A shaft that keeps three linkages in step turns in a split bearing at the root of each arm. Design the piece that carries one bearing between the arm's two root plates, which stand square to the shaft, 101.6 mm apart along it. From the shaft's axis, the bearing's flat underside is 25.4 mm away; it measures 69.85 mm across the shaft by 38.1 mm along it. Two M8 screws, 52 mm apart across the shaft, pass through both bearing halves into this piece. If one linkage jams, the bearing presses down with 5.5 kN or pulls up with 4.5 kN. 360 pieces a year are needed.

What this piece has to be is a short bridge with threads in it. I make it a rectangle of 12.7 mm S235 plate, 101.6 mm long to fill the space between the root plates and 69.85 mm wide to match the bearing's underside.

The thickness serves two needs. It gives the M8 screws 12.7 mm of thread, about 1.6 diameters, against a pull of some 2.3 kN each. It also carries the jammed load: 5,500 x 0.1016 / 4 = 140 N m, taken as a point load at mid-span. Across the two screw holes 54 mm of width remains, which gives 97 MPa.

The outline is cut by laser. The holes are drilled and tapped while the piece is still loose, because a drill could hardly reach them squarely between the welded root plates.

The part in OpenSCAD (millimetres):

```openscad
// Shaft seat. The origin is the middle of the plate, 31.75 mm below the shaft's axis; y runs along the shaft.

$fn = 96;

THICK = 12.7;
ARM_W = 101.6;
SHAFT_BUSH = [69.85, 38.1, 25.4];
BUSH_BOLTS = 52;
BOLT_HOLE = 8;
eps = 0.01;

function row(pitch, count, centre = 0) =
    [for (k = [0 : count - 1]) centre + (k - (count - 1) / 2) * pitch];

module holes(d, xs, depth) {
    for (x = xs)
        translate([x, 0, 0])
            cylinder(d = d, h = depth + 2 * eps, center = true);
}

difference() {
    cube([SHAFT_BUSH[0], ARM_W, THICK], center = true);
    holes(BOLT_HOLE, row(BUSH_BOLTS, 2), THICK);
}
```
